- Closes the front of a small roller pump and keeps its tube in place; staff check rotor and tube through it.
- Datum: rotor axis, on the housing's front face. The housing is 70 x 70 mm.
- Three roller screws circle the axis. Their heads reach 17.9 mm from it and stand 3.5 mm out of the housing.
- The tube, 3 mm thick, runs round at 21.2 mm radius; its surface lies 1.5 mm below the face.
- The tube leaves to the left at y ±21.2. Its two stops sit outside the housing, from x = -35 to -38, and mustn't lift out.
- M4 thumb screws, 30 mm long with 16 mm heads, at x ±29; removed at each tube change.
- The next pump's axis is 100 mm away, and that pump is turned round by 180 degrees.
- Needed: 120 a year.

Staff have to see the rotor and the tube through the part, so it is clear acrylic. At 120 a year it is milled from plate; a mould would never pay. The cutter leaves the pocket's floor matt, so the floor is polished clear afterwards.

The plate is 78 x 70 x 10 mm. The extra 8 mm of width carries it to x = ±39, over the tube's stops, which end at 38. Being symmetrical, it fits either way round, and so fits the turned pump too. Between neighbours 22 mm stays free.

A round pocket, 38 mm across and 6 deep, makes room for the roller screws: 1.1 mm at the side and 2.5 in front. Its rim, at 19 mm radius, lies inside the tube's path, whose inner edge is at 19.7. So the full face stands over the tube, which can climb only 1.5 mm before it is stopped.

Behind the pocket 4 mm of acrylic remains. Two 4.5 mm holes pass the thumb screws.

The part in build123d (millimetres):

```python
"""Pump cover. z = 0 is its outer face; the housing's front face lies at z = -10."""

from build123d import *

CLEAR = {3: 3.4, 4: 4.5, 5: 5.5, 6: 6.6}  # ISO 273, medium
FLIP = Rot(180, 0, 0)
PUMP_W = 70
PUMP_COVER_T = 10
COVER_POCKET = 6
POCKET_D = 38
PUMP_SCREWS = [(-29, 0), (29, 0)]


def holes(places, d, depth=None, on=Location()):
    with Locations(on), Locations(*places):
        Hole(d / 2, depth)


def slab(w, h, t, r, at=(0, 0)):
    """A plate under z = 0."""
    with BuildSketch() as outline:
        with Locations(at):
            RectangleRounded(w, h, r)
    extrude(outline.sketch, amount=-t)


with BuildPart() as cover:
    slab(PUMP_W + 8, PUMP_W, PUMP_COVER_T, 6)  # it reaches over the hose's stops and keeps them down
    holes([(0, 0)], POCKET_D, COVER_POCKET, Pos(0, 0, -PUMP_COVER_T) * FLIP)  # room for the rollers' screws; its rim keeps the hose on them
    holes(PUMP_SCREWS, CLEAR[4])

result = cover.part
```
